The front of a 4 m launch rail stands on two splayed legs that crews pull out for transport. Measure from the floor of the leg's socket: the socket is a 25.2 mm bore, 42 mm deep, with an M5 bolt straight across it at 21 mm. The shoulder of a round foot, whose plug will be turned to suit the leg, bears on the lower end 970.6 mm from that floor. Count on 500 N along the leg, with someone leaning on the rail, and a 100 N sideways push at mid-length. It stands in wet grass and is carried by hand. Yearly need: 120, two for each launcher.

The socket suggests 25 mm tube, which leaves 0.2 mm to slide in and out. I saw it from 6061-T6 to 970.6 mm and drill one 5.5 mm hole through both walls, 21 mm from the top, for the cross bolt. That leaves the M5 bolt 0.25 mm each way. A 5.1 mm hole would leave it 0.05 mm, and a hole drilled to the usual ±0.2 mm could then stop the bolt from going across.

A 2 mm wall is ample. As a strut pinned at both ends it buckles at about π² × 69,000 × 9,630 / 970² = 7 kN, against 500 N. The sideways push bends it with 24 N·m, or 31 MPa. The wall also gives the bolt something to bear on and resists dents when the legs are thrown in a van.

Each leg weighs about 0.38 kg. The same tube in steel would weigh nearly three times as much, for strength that isn't needed. Both ends are cut square, so left and right are the same piece. It is anodised against the wet.

CAD program (FreeCAD, mm):

```python
"""Leg."""

import math
import FreeCAD as App
import Part
from FreeCAD import Vector

PORT = -1
ELEVATION, REAR_HEIGHT = 10, 230
RAIL_HALF = 20
SOCKET_BOLT_HOLE = 5.5  # ISO 273 medium, for M5
LEG_D, LEG_WALL, LEG_ROOT, LEG_RAKE = 25, 2, (-3820, -42), 4
LEG_SOCKET = dict(mouth=(-27, 34), angle=26.5, depth=42)
FOOT_COLLAR = 8
X = Vector(1, 0, 0)
Y = Vector(0, 1, 0)
Z = Vector(0, 0, 1)


def sin(degrees):
    return math.sin(math.radians(degrees))


def cos(degrees):
    return math.cos(math.radians(degrees))


def facing(point, way, across):
    """The place whose z points along way."""
    return App.Placement(point, App.Rotation(across, way.cross(across), way, "ZXY"))


def tube(d, wall, length):
    return Part.makeCylinder(d / 2, length).cut(Part.makeCylinder(d / 2 - wall, length))


LAUNCHER = App.Placement(Vector(0, 0, REAR_HEIGHT), App.Rotation(Z, 90) * App.Rotation(Y, ELEVATION))


def outward(x, y, z, side):
    """On a side wall at the distance y from the middle; z points outward and y up."""
    return facing(Vector(x, side * y, z), Y * side, X * -side)


def socket_bore(socket):
    """At the floor of a socket's bore, z along its tube."""
    way = Vector(0, -cos(socket["angle"]), sin(socket["angle"]))
    return facing(Vector(0, *socket["mouth"]) - way * socket["depth"], way, X)


def length_to_ground(at, collar):
    """Of the leg that starts at this place, less its foot."""
    place = LAUNCHER * at
    start, way = place.Base, place.Rotation.multVec(Z)
    return round((LEG_D / 2 - start.z) / way.z - collar, 1)


LEG_ROOT_PLACE = App.Placement(Vector(LEG_ROOT[0], 0, LEG_ROOT[1]), App.Rotation(Y, LEG_RAKE))
LEG = LEG_ROOT_PLACE * outward(0, RAIL_HALF, 0, PORT) * socket_bore(LEG_SOCKET)
LEG_LENGTH = length_to_ground(LEG, FOOT_COLLAR)


def make_strut(d, wall, length, depth):
    """A tube whose upper end, on the socket's floor, is at z = 0; drilled for the cross bolt."""
    bore = Part.makeCylinder(SOCKET_BOLT_HOLE / 2, 2 * d, Vector(-d, 0, depth / 2), X)
    return tube(d, wall, length).cut(bore)


result = make_strut(LEG_D, LEG_WALL, LEG_LENGTH, LEG_SOCKET["depth"])
Part.show(result)
```
